- Seals the connector plate on the back of a painting robot's base. The inside is kept a few millibar above the booth with clean air; outside there are paint mist and wash-down (IP65).
- Datum: the centre of the base's opening, x across, y up.
- Base: a flat milled face with an opening 340 × 180 mm, corners of 20 mm radius.
- Plate: flat steel, 392 × 232 mm, corners of 12 mm radius.
- Ten M6 screws pull the plate on, at x ±184 and ±62 with y ±104, and at x ±184 with y 0.
- The plate comes off for service, and the seal must then come away whole.
- 100 a year; no money for a cutting die.

A flat NBR frame suits two flat faces and lifts off in one piece. It is laser-cut from 1.5 mm sheet, so it needs no die.

The outside follows the plate and the inside follows the opening, which gives a band 26 mm wide all round. The screw holes are 6.6 mm, so the M6 screws pass without dragging the rubber. They leave 10.7 mm of rubber toward the opening and 8.7 mm toward the outside, so the seal is unbroken on both sides of each screw.

The screws squeeze the sheet to about 1.2 mm, a fifth of its thickness. That is ample for a few millibar.

The model, in build123d:

```python
"""Rear gasket."""

import math
from typing import NamedTuple
from build123d import *

GASKET_SHEET, GASKET = 1.5, 1.2  # as cut, and as squeezed by its cover
PITCH = {3: 0.5, 4: 0.7, 5: 0.8, 6: 1, 8: 1.25, 10: 1.5, 12: 1.75, 16: 2}
CLEARANCE = {3: 3.4, 4: 4.5, 5: 5.5, 6: 6.6, 8: 9, 10: 11, 12: 13.5, 16: 17.5}
COUNTERBORE = {3: 6, 4: 7.5, 5: 9.5, 6: 11, 8: 14.5, 10: 17.5, 12: 20, 16: 26}


def sin(angle):
    return math.sin(math.radians(angle))


def tan(angle):
    return math.tan(math.radians(angle))


def grid(xs, ys):
    return [(x, y) for x in xs for y in ys]


def outline(*corners):
    """A face through corners (u, v); a third number rounds the corner, or chamfers it if negative."""
    points, ends = [Vector(*c[:2]) for c in corners], []
    for k, (p, corner) in enumerate(zip(points, corners)):
        size = corner[2] if len(corner) > 2 else 0
        back, on = (points[k - 1] - p).normalized(), (points[(k + 1) % len(points)] - p).normalized()
        half = back.get_angle(on) / 2
        leg = size / tan(half) if size > 0 else -size
        crest = p + (back + on).normalized() * (size / sin(half) - size) if size > 0 else None
        ends.append((p + back * leg, crest, p + on * leg))
    edges = []
    for (start, crest, end), following in zip(ends, ends[1:] + ends[:1]):
        if start != end:
            edges.append(Edge.make_line(start, end) if crest is None else Edge.make_three_point_arc(start, crest, end))
        if end != following[0]:
            edges.append(Edge.make_line(end, following[0]))
    return Face(Wire(edges))


def panel(u0, u1, v0, v1, r=0):
    return outline((u0, v0, r), (u1, v0, r), (u1, v1, r), (u0, v1, r))


def disc(d, at=(0, 0)):
    return Pos(*at) * Face(Wire.make_circle(d / 2))


def slab(sketch, z0, z1, mode=Mode.ADD, draft=0, on=Location()):
    """Extrudes a sketch from z0 to z1 of the place `on`; draft narrows it on the way."""
    way = Plane(on).z_dir * math.copysign(1, z1 - z0)
    faces = [f if f.normal_at().dot(way) > 0 else -f for f in (on * Pos(0, 0, z0) * sketch).faces()]
    return extrude(faces, amount=abs(z1 - z0), taper=draft, mode=mode)


class Bore(NamedTuple):
    """A hole from `mouth` down its -z, with a thread, counterbore (d, depth), countersink, reamed fit or flat floor."""
    mouth: Location
    d: float
    depth: float
    thread: float = 0
    through: bool = False
    counterbore: tuple = ()
    countersink: float = 0
    reamed: bool = False
    pitch: float = 0
    flat: bool = False


class Screws(NamedTuple):
    """A set of screws at `points` of the joint face `face`, whose z looks toward the heads."""
    face: Location
    points: list
    m: int
    length: int
    grip: float
    head: str = "ISO4762"

    def places(self, height, piece=Location()):
        return [piece.inverse() * self.face * Pos(x, y, height) for x, y in self.points]

    def seats(self, *carriers):
        return [carrier * place for carrier in carriers for place in self.places(self.grip)]

    def clear(self, piece=Location(), sunk=0):
        """The holes in the piece under the heads; piece is where that one lies."""
        return [Bore(place, CLEARANCE[self.m], self.grip + sunk, through=True, counterbore=(COUNTERBORE[self.m], sunk) if sunk else (),
                     countersink=2.24 * self.m * (self.head == "ISO10642")) for place in self.places(self.grip + sunk, piece)]

    def tapped(self, piece=Location(), through=0):
        """The threads in the other piece; through is its thickness, if they pass it."""
        thread = math.ceil(self.length - self.grip + 2 * PITCH[self.m])
        return [Bore(place, self.m, through or math.ceil(thread + 2 * PITCH[self.m]), through or thread, bool(through)) for place in self.places(0, piece)]


def gasket_shape(outer, inner, screws):
    return outer - inner - [disc(CLEARANCE[screws.m], p) for p in screws.points]


REAR_THICK = 6
REAR_SCREWS = Screws(Location(), grid((-184, -62, 62, 184), (-104, 104)) + grid((-184, 184), (0,)), 6, 16, GASKET + REAR_THICK)
REAR_GASKET = gasket_shape(panel(-196, 196, -116, 116, 12), panel(-170, 170, -90, 90, 20), REAR_SCREWS)
shape = REAR_GASKET

with BuildPart() as gasket:
    slab(shape, 0, GASKET_SHEET)

result = gasket.part
```
